A sprung bumper closes the end of each fork on a pallet truck. The vane travels with it and tells an inductive switch that the bumper stands out.

Datum: the switch's axis, y toward the fork's end, z up. The switch face is 12 mm across and looks sideways, with a range of 4 mm.

- The bumper's cross bar has its rear face at y 91.6, from z -29 to 9.
- Two walls cross the fork, y 20 to 29.6 and y -26.4 to -20, each with a slot 7 mm wide from z -21 to 7. The slots' middle plane lies 3.5 mm in front of the switch's face.
- The bumper pushes in 40 mm. Then nothing may reach behind y -53, where a wheel's side plate moves.

The switch must see metal at rest and lose it within 10 mm of push. A missing bumper has to read as a touched one. Only vibration loads the vane. 600 a year.

The fail-safe sense decides the shape: the metal is in front of the switch at rest and leaves when the bumper moves. So the vane is a long arm with an upright flag at its end.

The flag reaches from y -8 to 4. After 10 mm of push its front edge is at y -6, just past the 12 mm face. At full push its back is at y -48, 5 mm short of the wheel's side plate. Beyond the flag the arm is only 8 mm high and runs below the face, from z -19 to -11, so it can't hold the switch on.

Steel gives an inductive switch its full range. I laser-cut the vane from 3.04 mm S235, which leaves 2 mm each side in the slots, and 2 mm above and below the flag. Toward the bar the arm widens to 24 mm over its last 40 mm. That gives a long weld and keeps the arm from shaking.

CAD program (CadQuery, mm):

```python
"""Toe vane. The switch sees its flag only while the bumper stands out: pushed in, jammed there or torn off, the tip reads as touched.
A bumper that jams while it stands out still reads as free.
Drawn flat: x here is the brief's y plus 1125.41, y here is the brief's z plus 58, and the thickness is centred on z 0."""

import cadquery as cq

T3 = 3.04
T6 = 6.35
T10 = 9.53
WHEEL_GUARD_Y, TOE_WALL_Y = 1099, 1155  # the closed chamber for the tip's plugs lies between them
CHAMBER_YS = (WHEEL_GUARD_Y + T6, TOE_WALL_Y - T10)
CHAMBER_Y = sum(CHAMBER_YS) / 2

TOE_GUIDE_L = 120
TOE_BUSH_L = 60
TOE_FLANGE = 2
TOE_SPRING_L = TOE_GUIDE_L - TOE_BUSH_L
TOE_BAR_Y = TOE_WALL_Y + TOE_FLANGE + TOE_SPRING_L
VANE_ZS = (39, 47, 63)

(low, arm, top), back, front = VANE_ZS, CHAMBER_Y - 8, CHAMBER_Y + 4
vane = (
    cq.Workplane("XY")
    .polyline([(back, low), (TOE_BAR_Y, low), (TOE_BAR_Y, top), (TOE_BAR_Y - 40, arm), (front, arm), (front, top), (back, top)])
    .close()
    .extrude(T3 / 2, both=True)
)

result = vane
```
